- Lever that turns a foam control surface when a servo's rod pushes it. One design for two ailerons, a rudder and an elevator: 12,000 a year.
- Datum: hinge line, in the surface's upper skin; x aft, z up.
- The rod's connector turns on an M2 stud at x = 0, z = -24.5. The rod runs 3.6 mm to the side of the lever's middle plane and pushes with up to 20 N.
- The thickest surface is 15.5 mm at the hinge and tapers to 3.2 mm at x = 64, with a flat underside. Its front is bevelled away ahead of x = 9.5. The lever is glued into it, under a carbon strip that is let 0.5 mm into the upper skin from x = 7 to 35.
- The rudder and the elevator are 14 and 11 mm thick at the hinge, and their skins slope less. There the lever leans 7° forward about the stud, so that its tongue lies along the skin.
- On the elevator, a 4 mm carbon tube passes through the lever at x = 21.9, z = -6.7, and must turn with it. On the lever itself, upright as on an aileron, that is x = 24, z = -9.6.
- Outdoors, with motor vibration.

Twelve thousand a year of one small flat shape suits an injection mould, and PA6 is tough and wears well round a turning stud. The horn is a 2 mm plate.

Its tongue runs from x = 10, just behind the bevel, to x = 36. The long edge follows the upper skin 0.8 mm below it, so the tongue uses nearly the full depth of foam for glue. Two 2.2 mm holes let glue key through.

From the tongue an arm reaches forward and down to the eye, 7.2 mm across with a 2.2 mm bore for the stud. The rod's offset bends the plate sideways: 20 × 3.6 = 72 N mm. Through the eye there is 5 mm of material, a section modulus of 3.3 mm³, so about 22 MPa, which PA6 can take.

A 4.2 mm hole takes the elevator's tube with room for glue. On the other surfaces the same hole just fills with glue, so one mould serves all four.

The part in FreeCAD (millimetres):

```python
"""Horn, drawn flat and as it stands on an aileron: X aft, Y for the brief's z, and its middle plane at Z = 0."""

import FreeCAD as App
import Part
from FreeCAD import Vector

GLUE = 0.1  # room for glue round what is bedded in foam
EDGE = 3.2
CHORD = 236
WING_HINGE = 172
AILERON_T = 15.5
WING_SLOPE = (AILERON_T - EDGE) / (CHORD - WING_HINGE)
ELEVATOR_TUBE = (4, 3, 470)  # it passes through the horn and turns the whole span: diameter, bore, length
HORN_T, HORN_R, HORN_TONGUE, HORN_BORE_AT = 2, 24.5, (10, 36), (24, -9.6)


def outline(points, corner=0):
    """A plate through points, with round corners."""
    corners = [Vector(x, y, -HORN_T / 2) for x, y in points]
    plate = Part.Face(Part.makePolygon(corners + corners[:1])).extrude(Vector(0, 0, HORN_T))
    if corner:
        plate = plate.makeFillet(corner, [e for e in plate.Edges if e.BoundBox.ZLength > HORN_T / 2])
    return plate


def disc(x, y, radius):
    """A round through the horn's thickness."""
    return Part.makeCylinder(radius, HORN_T, Vector(x, y, -HORN_T / 2))


front, back = HORN_TONGUE
horn = outline([(front, -WING_SLOPE * front - 0.8), (back, -WING_SLOPE * back - 0.8), (back, -15.5), (2, -HORN_R - 3), (-2, -HORN_R + 2), (front, -16)], 1)
horn = horn.fuse(disc(0, -HORN_R, 3.6)).removeSplitter()
horn = horn.cut(disc(0, -HORN_R, 1.1))
for x, y in ((front + 4, -7.5), (back - 4, -10)):  # for the glue
    horn = horn.cut(disc(x, y, 1.1))
# for the elevator's tube, and elsewhere for the glue
horn = horn.cut(disc(*HORN_BORE_AT, ELEVATOR_TUBE[0] / 2 + GLUE))

result = horn
Part.show(result)
```
